- Joins a drone's landing skid to the underside of a frame corner.
- Datum: where the leg's axis meets that flat underside; x points outboard. The leg runs down and outboard, 22° from vertical.
- Four vertical M5 corner bolts: x = 30, y = ±30.5 and x = −29.5, y = ±32.5.
- A cable bush 26.4 mm across stands in the underside at x = −33, y = 0 and must stay clear.
- The skid is a 26 mm tube. Its end stands 14 mm down the leg's axis, and an M5 cross bolt passes through it at 50 mm, along y.
- Its foot is 188 mm outboard and 466 mm down. A hard landing pushes up there with 490 N, three times the standing load.
- Outdoors, in farm chemicals.
- 8,000 a year.

An angled socket on a flat flange would waste much of a milled block, and 8,000 a year pays for a die, so it is cast in A380 and powder-coated.

The mould opens along the leg. The 5 mm flange lies 22° off square to that line, so its edges lean 25° to come free. Its inboard side is notched round the cable bush.

The tube enters 54 mm deep and stands on a shoulder, which takes the push along the leg without loading the cross bolt. The bore is cast undersize and drilled to 26.2 mm for a close fit. At the shoulder the landing load bends the socket with 490 N × 183 mm = 90 N m; a ring of 33.3 mm outside and 26.2 mm inside sees about 40 MPa. Flats on both sides give the cross bolt's head and nut a seat.

The landing load bends the casting where the socket meets the flange too, and a crack could start in a sharp inside corner, so a 3 mm radius fills it; the corner bolts' nuts leave room for it. At the cable bush's notch the radius ends with the flange, as a lip there would lock in the mould. Only the cross bolt's flats stand through it, within 7 mm of the bending's neutral axis, where the stress is under half.

CAD program (FreeCAD, mm):

```python
"""Leg socket. The origin is the datum, but z runs down the leg's axis, so the flat underside lies 22° off the XY plane."""

import FreeCAD as App
import Part
from FreeCAD import Vector
from math import radians, sqrt, tan

DRAFT = 1
BEAM_BOLTS = (46, 72)  # along each frame beam, from where the beams' centre lines cross, 3 mm outboard of the datum
STUB_BOLT = (27, 30.5)
SKID_D = 26
LEG_TILT, LEG_X, LEG_START = 22, -3, 14
SOCKET_L, SOCKET_FLANGE, SOCKET_BOLT = 68, 5, 50
SOCKET_COVE = 3  # radius of the inside corner between socket and flange
DOWN = Vector(0, 0, -1)


def lean(depth, angle=DRAFT):
    return abs(depth) * tan(radians(angle))


def both_sides(half):
    """An outline from its half on +y."""
    return [*half, *((x, -y) for x, y in half[::-1] if y)]


def four(x, y):
    return [(x, y), (-x, y), (-x, -y), (x, -y)]


def rectangle(w, h, x=0, y=0):
    return [(x + u, y + v) for u, v in four(w / 2, h / 2)]


def section(outline, z, r=0, inset=0):
    """The counterclockwise outline at height z, its corners rounded by r, then moved inward by the inset."""
    points = [Vector(x, y, z) for x, y in outline]
    corners = []
    for before, corner, after in zip(points[-1:] + points[:-1], points, points[1:] + points[:1]):
        a = (corner - before).normalize()
        b = (after - corner).normalize()
        m, n = Vector(-a.y, a.x, 0), Vector(-b.y, b.x, 0)
        inward = (m + n) * (1 / (1 + m.dot(n)))
        if r:
            turn = r if a.cross(b).z > 0 else -r  # negative in an inside corner
            centre = corner + inward * turn
            reach = turn - inset
            middle = (m + n).normalize()
            corners.append([centre - m * reach, centre - middle * reach, centre - n * reach])
        else:
            corners.append([corner + inward * inset])
    edges = []
    for here, following in zip(corners, corners[1:] + corners[:1]):
        if r:
            edges.append(Part.Arc(*here).toShape())
        edges.append(Part.LineSegment(here[-1], following[0]).toShape())
    return Part.Wire(edges)


def prism(outline, start, end, draft=0, r=0, on=App.Placement()):
    """The outline, its corners rounded by r, from start to end along the plane's normal; it narrows by the draft."""
    wires = [section(outline, start, r), section(outline, end, r, lean(end - start, draft))]
    return Part.makeLoft(wires, True, True).transformed(on.toMatrix())


def cone(d, start, end, draft=0):
    """A cone about z. One that widens downward has its seam on -x, at the notch."""
    r = d / 2 - lean(end - start, draft)
    shape = Part.makeCone(d / 2, r, abs(end - start), Vector(0, 0, start), Vector(0, 0, 1 if end > start else -1))
    return shape.rotated(Vector(0, 0, 0), Vector(0, 0, 1), 180)


def drill(shape, holes):
    """Drilled holes, with the drill's point."""
    for at, along, d, depth in holes:
        hole = Part.makeCylinder(d / 2, depth + 1, at - along, along)
        point = Part.makeCone(d / 2, 0, 0.3 * d, at + along * depth, along)
        shape = shape.cut(hole.common(Part.makeCylinder(d, depth + 1, at - along, along)).fuse(point)) if False else shape.cut(Part.makeCylinder(d / 2, depth + 1, at - along, along).cut(point).fuse(point)) if False else shape.cut([Part.makeCylinder(d / 2, depth, at, along), point])
    return shape


def on_beam(along, out=0, side=1):
    """A place in the corner, measured along a beam and outward from its centre line."""
    return (out - along) / sqrt(2), side * (out + along) / sqrt(2)


LEG_BOLTS = [*both_sides([STUB_BOLT]), *both_sides([on_beam(BEAM_BOLTS[0])])]
SOCKET_FACE = App.Placement(Vector(0, 0, 0), App.Rotation(Vector(0, 1, 0), -LEG_TILT))
SOCKET_NORMAL = SOCKET_FACE.Rotation.multVec(Vector(0, 0, 1))
SOCKET_OUTLINE = [(x - LEG_X, y) for x, y in both_sides([(36, 39), (-41, 41), (-41, 21), (-21, 13)])]
# at, along, diameter, depth
SOCKET_HOLES = [*((SOCKET_FACE.multVec(Vector(x - LEG_X, y, 0)), SOCKET_NORMAL, 5.5, SOCKET_FLANGE + 1) for x, y in LEG_BOLTS),
                (Vector(0, 0, SOCKET_L), DOWN, SKID_D + 0.2, SOCKET_L - LEG_START),
                (Vector(0, SKID_D / 2 + 4, SOCKET_BOLT), Vector(0, -1, 0), 5.5, SKID_D + 9)]


def socket_cove():
    """Fills the corner between socket and flange. It is rounded from 0.05 under their faces, so that the solids join cleanly, and ends at the notch."""
    socket = cone(SKID_D + 7.9, -10, SOCKET_L / 2, 0.8)
    flange = Part.makeBox(80, 70, 25 + SOCKET_FLANGE - 0.05, Vector(-40, -35, -25)).transformed(SOCKET_FACE.toMatrix())
    cove = socket.fuse(flange).removeSplitter()
    cove = cove.makeFillet(SOCKET_COVE, [e for e in cove.Edges if isinstance(e.Curve, Part.Ellipse)])
    return cove.common(prism(both_sides([(30, 26), (SOCKET_OUTLINE[3][0] + 0.1, 26)]), 0, 12, LEG_TILT + 3, on=SOCKET_FACE))


def leg_socket_casting():
    casting = cone(SKID_D + 8, -10, SOCKET_L, 0.8)
    casting = casting.fuse(prism(rectangle(14, SKID_D + 9), -10, SOCKET_BOLT + 8, 0.8, 1.5)).removeSplitter()
    casting = casting.common(Part.makeBox(200, 200, 100, Vector(-100, -100, 0)).transformed(SOCKET_FACE.toMatrix()))
    casting = casting.fuse(prism(SOCKET_OUTLINE, 0, SOCKET_FLANGE, LEG_TILT + 3, 4, SOCKET_FACE)).removeSplitter()
    casting = casting.fuse(socket_cove()).removeSplitter()
    casting = casting.cut(cone(SKID_D - 0.6, SOCKET_L, LEG_START, 0.6))
    return casting.cut(cone(SKID_D - 5, LEG_START + 1, -10, DRAFT))


result = drill(leg_socket_casting(), SOCKET_HOLES).removeSplitter()
Part.show(result)
```
